- Role: supports a hand rail between its ends on the edge of a vehicle's deck.
- Datum: the top face of a steel foot plate, 110 x 50 x 6 mm, bolted to the deck.
- Above it runs the rail, a horizontal steel tube of 38 mm diameter, with its axis at a height of 184 mm.
- The support stands upright, centred on the plate and under the rail's axis.
- Load: someone may pull the rail sideways with 1 kN right above it.
- Mud, rain and washing down; water must not be trapped in open joints.
- Quantity: 300 a year.

I use the rail's own size, 38 x 2.5 mm tube in S235, so the two blend at the joint and weld with the same settings. A 1 kN pull at 184 mm gives 184 N m at the foot. With a section modulus of 2,320 mm3 that is 79 MPa, a third of the yield strength.

The lower end is sawn square for the foot plate. The upper end is coped to 38.2 mm, so it fits round the rail with 0.1 mm to spare and can be welded and sealed all round.

A full cope between tubes of equal size would run out into two thin points level with the rail's axis, which would burn away in welding. The tube is therefore cut to 176 mm, 8 mm short of that axis, which blunts them. The saddle is then 11 mm deep, enough to locate the post under the rail.

The model, in build123d:

```python
"""Rail post. Lies along x; its top is coped to the rail."""

from build123d import *

DECK_Z = 870
TUBE_D = 38
TUBE_WALL = 2.5
FOOT = (110, 50, 6)
FOOT_TOP = DECK_Z + FOOT[2]
RAIL_Z = 1060
POST_LAND = 8
DOWN = (Align.CENTER, Align.CENTER, Align.MAX)


def bore(d, places, depth=None, plane=Plane.XY):
    """Holes square to a plane: right through, or to a depth under it."""
    with Locations([plane.location * Pos(*p) for p in places]):
        Cylinder(d / 2, depth or 3000, align=DOWN if depth else Align.CENTER, mode=Mode.SUBTRACT)


with BuildPart() as part:
    with BuildSketch(Plane.YZ):
        Circle(TUBE_D / 2)
        Circle(TUBE_D / 2 - TUBE_WALL, mode=Mode.SUBTRACT)
    extrude(amount=RAIL_Z - FOOT_TOP - POST_LAND)
    bore(TUBE_D + 0.2, [(RAIL_Z - FOOT_TOP, 0)])

result = part.part
```
